- Fixed half of a drone's outrunner motor; it carries stator and bearings. Datum: its mounting face, z up.
- It sits on a flat plate that closes it from below, except for a 10 mm hole on the axis. Four M3 screws reach 6 mm in: two opposite on a 19 mm circle, two on 25 mm, at 45° to the arm.
- Two bearings, 5 x 11 x 5 mm, with outer faces at z = 0 and z = 32.
- Stator: 14 mm bore, from z = 12 to 27; its coils reach down to z = 9.
- A 42 mm bell turns round it, from z = 7.6 up, 0.3 mm off the stator.
- Three leads, 7 mm wide together, leave toward the hub.
- Loads: 19 N upward through the lower bearing, 0.42 N m on the stator.
- Cooling air must get in; dry outdoor use.
- 1,800 a year.

The 0.3 mm air gap rules the design: bearings and stator must share one axis. Disc and stem are therefore one piece, turned from 6061 bar from both ends, then milled and anodised.

The disc is 42 mm wide and 7 mm thick, which gives the screws their 6 mm of thread and clears the bell by 0.6 mm. The stem rises to 32 mm. Each end has a 10.99 mm seat, 5 mm deep, for a light press fit, and the 9.5 mm bore between them leaves a shoulder for each outer ring. Lift pushes the lower bearing up against its shoulder, so the fit needn't hold it.

A 15.5 mm step stops the stator at z = 12. It is bonded on: 0.42 N m over 660 mm² at 7 mm radius is only 0.09 MPa.

The plate would cover plain vents. Each of the three 10 mm vents therefore draws through a window in the rim, 10 x 4.5 mm. An 8 mm slot lets the leads out.

CAD program (FreeCAD, mm):

```python
"""Motor base."""

import math
import FreeCAD as App
import Part
from FreeCAD import Vector

MOTOR_PATTERN = (19, 25)  # standard four-hole M3 motor face
MOTOR_D = 42
BASE_H = 7
STEM_D, STEM_TOP, STEM_BORE, STEM_SHOULDER = 14, 32, 9.5, 15.5
BASE_VENT_R, BASE_VENT_D, BASE_INLET_H = 14.5, 10, 4.5  # each vent draws its air through a window in the rim
LEAD_SLOT_W, LEAD_SLOT_R = 8, 13
BEARING_D = 11
BEARING_W = 5
BEARING_SEAT = BEARING_D - 0.01  # N7
STATOR_Z = 12
BOND = 0.03  # glue line
LEAD_IN = 0.3


def polar(radius, angle, across=0):
    """The plan point at a radius along a bearing, and so far to the left of it."""
    c, s = math.cos(math.radians(angle)), math.sin(math.radians(angle))
    return radius * c - across * s, radius * s + across * c


MOTOR_HOLES = [polar(MOTOR_PATTERN[k % 2] / 2, 45 + 90 * k) for k in range(4)]
VENT_ANGLES = (90, 0, 270)
BASE_VENTS = [polar(BASE_VENT_R, a) for a in VENT_ANGLES]

seat, bore, c = BEARING_SEAT / 2, STEM_BORE / 2, LEAD_IN
profile = [
    (seat + c, 0), (MOTOR_D / 2 - c, 0), (MOTOR_D / 2, c), (MOTOR_D / 2, BASE_H - c), (MOTOR_D / 2 - c, BASE_H),
    (STEM_SHOULDER / 2, BASE_H), (STEM_SHOULDER / 2, STATOR_Z), (STEM_D / 2 - BOND, STATOR_Z),
    (STEM_D / 2 - BOND, STEM_TOP - c), (STEM_D / 2 - BOND - c, STEM_TOP), (seat + c, STEM_TOP), (seat, STEM_TOP - c),
    (seat, STEM_TOP - BEARING_W), (bore, STEM_TOP - BEARING_W), (bore, BEARING_W), (seat, BEARING_W), (seat, c)]
points = [Vector(x, 0, z) for x, z in profile]
part = Part.Face(Part.makePolygon(points + points[:1])).revolve(Vector(0, 0, 0), Vector(0, 0, 1), 360)

cuts = [Part.makeCylinder(3 / 2, BASE_H, Vector(x, y, 0)) for x, y in MOTOR_HOLES]  # M3
cuts += [Part.makeCylinder(BASE_VENT_D / 2, BASE_H, Vector(x, y, 0)) for x, y in BASE_VENTS]

# the lead slot runs out through the rim
w = LEAD_SLOT_W / 2
p1, p2 = Vector(-MOTOR_D, -w, 0), Vector(-LEAD_SLOT_R, -w, 0)
p3, p4 = Vector(-LEAD_SLOT_R, w, 0), Vector(-MOTOR_D, w, 0)
slot = Part.Wire([
    Part.LineSegment(p1, p2).toShape(),
    Part.Arc(p2, Vector(-LEAD_SLOT_R + w, 0, 0), p3).toShape(),
    Part.LineSegment(p3, p4).toShape(),
    Part.LineSegment(p4, p1).toShape()])
cuts.append(Part.Face(slot).extrude(Vector(0, 0, BASE_H)))
part = part.cut(cuts).removeSplitter()

windows = []
for a in VENT_ANGLES:
    window = Part.makeBox(MOTOR_D / 2, BASE_VENT_D, BASE_INLET_H, Vector(BASE_VENT_R, -BASE_VENT_D / 2, 0))
    window.rotate(Vector(0, 0, 0), Vector(0, 0, 1), a)
    windows.append(window)

result = part.cut(windows).removeSplitter()
Part.show(result)
```
